Top cover for one end of a rack-lifting vehicle. Positions are from the vehicle's centre, X along it and Y across.

- The cover runs from a seam at X = 490 mm to the end at X = 1,070, and to Y = ±640. The body's corners have a 120 mm radius. Between Y = ±215 the end wall is set back to X = 1,047.
- M5 threads: (545, ±620), (900, ±620), (1,050, ±245).
- Two lifting heads rise through it at (750, ±400). Each is 90 × 220 mm, and on one of them a switch plate with its screws adds 6 mm toward the centre. Fingers must not be trapped.
- Crane eye bolts at (975, ±220) have 50 mm collars, which must bear on 56 mm steel posts under the cover.
- An 18 mm sensor stands at (655, 480).
- Two fixed spring brackets have flat tops 12.5 mm below the cover's underside, at (540, 55) and (540, -355).
- Removable for service; 120 a year.

Nothing here needs a bend, so the roof is a flat blank of 1.9 mm DC01, laser-cut and powder coated. The supports below stiffen it along the sides and the outer end only. The seam edge is free for about 1.2 m between the side posts, and unpropped it would sag there by some 10 mm under its own weight. So two rubber blocks, 60 mm square and 12 mm thick, are glued to its coated underside at (540, 55) and (540, -355), where they rest on the spring brackets. The longest free stretch is then about 520 mm, which sags by little more than 1 mm.

Finger safety sets the largest openings. Each lifting head gets a 156 × 274 mm window. That leaves 27 mm at its ends and at the switch plate, and 33 mm on the plain sides. 25 mm is the least that a finger needs, and the play in the screw holes lets the roof shift by 0.75 mm, which still leaves 26.25 mm at the tightest places. A 152 × 270 mm window would have just 25 mm there, and 24.25 mm once the roof has shifted.

The eye-bolt holes are 53 mm, between collar and post in size. The 50 mm collar passes through and sits on steel, so crane loads never squeeze the sheet. The 56 mm post still closes the hole from below.

The screw holes are 6.5 mm for M5, which lets the roof shift to meet threads in welded parts. A half-millimetre setback at the seam, matched by the neighbouring cover, gives a 1 mm joint. The sensor hole is 18.5 mm, and the outer corners of the recess are rounded to 3.8 mm.

CAD program (CadQuery, mm):

```python
"""End roof. Two rubber blocks, 60 x 60 x 12, are glued under it at (540, 55) and (540, -355); they are not drawn here."""

import cadquery as cq

T_COVER = 1.9
WIDE = {5: 6.5, 6: 7.5}  # in covers, which are lined up on their weldment
HALF_L, HALF_W = 1070, 640
BAND_R = 120
SEAM_X, GAP = 490, 1
RECESS_X = 1047
RECESS_Y = 215
EYE_X, EYE_Y = 975, 220
RIM = 20  # from the edge to the roof screws
RIB_SCREWS = [(545, HALF_W - RIM), (900, HALF_W - RIM), (HALF_L - RIM, 245)]
LOAD_Y = 480
LOAD_SENSOR_X = 655
EYE_COLLAR = 50  # DIN 580 M24
EYE_POST_D = 56
JACK_X = 750
JACK_Y = 400
PAD_WINDOW = (156, 274)  # 27 round lifting head and switch plate: the 25 for a finger in ISO 13854, and room for the play in the screw holes
SENSOR_PLAY = 0.5
SIGNS = (-1, 1)

RIB_HOLES = [(x, s * y) for s in SIGNS for x, y in RIB_SCREWS]

x0, x, y = SEAM_X + GAP / 2, HALF_L, HALF_W
piece = (
    cq.Workplane("XY")
    .polyline([
        (x0, -y), (x, -y), (x, -RECESS_Y), (RECESS_X, -RECESS_Y),
        (RECESS_X, RECESS_Y), (x, RECESS_Y), (x, y), (x0, y),
    ])
    .close()
    .extrude(T_COVER)
)

# Corners at the recess, then the large outer corners
piece = piece.edges("|Z and >X").filter(lambda e: abs(e.Center().y) < HALF_W - 1).fillet(2 * T_COVER)
piece = piece.edges("|Z and >X").edges(">Y or <Y").fillet(BAND_R)

# Rectangular openings
windows = (
    cq.Workplane("XY")
    .pushPoints([(JACK_X, s * JACK_Y) for s in SIGNS])
    .rect(*PAD_WINDOW)
    .extrude(T_COVER)
    .edges("|Z")
    .fillet(6)
)
piece = piece.cut(windows)

# Round holes
piece = (
    piece.faces(">Z").workplane(origin=(0, 0, 0))
    .pushPoints([(EYE_X, s * EYE_Y) for s in SIGNS])
    .hole((EYE_COLLAR + EYE_POST_D) / 2)
    .pushPoints([(LOAD_SENSOR_X, LOAD_Y)])
    .hole(18 + SENSOR_PLAY)
    .pushPoints(RIB_HOLES)
    .hole(WIDE[5])
)

result = piece
```
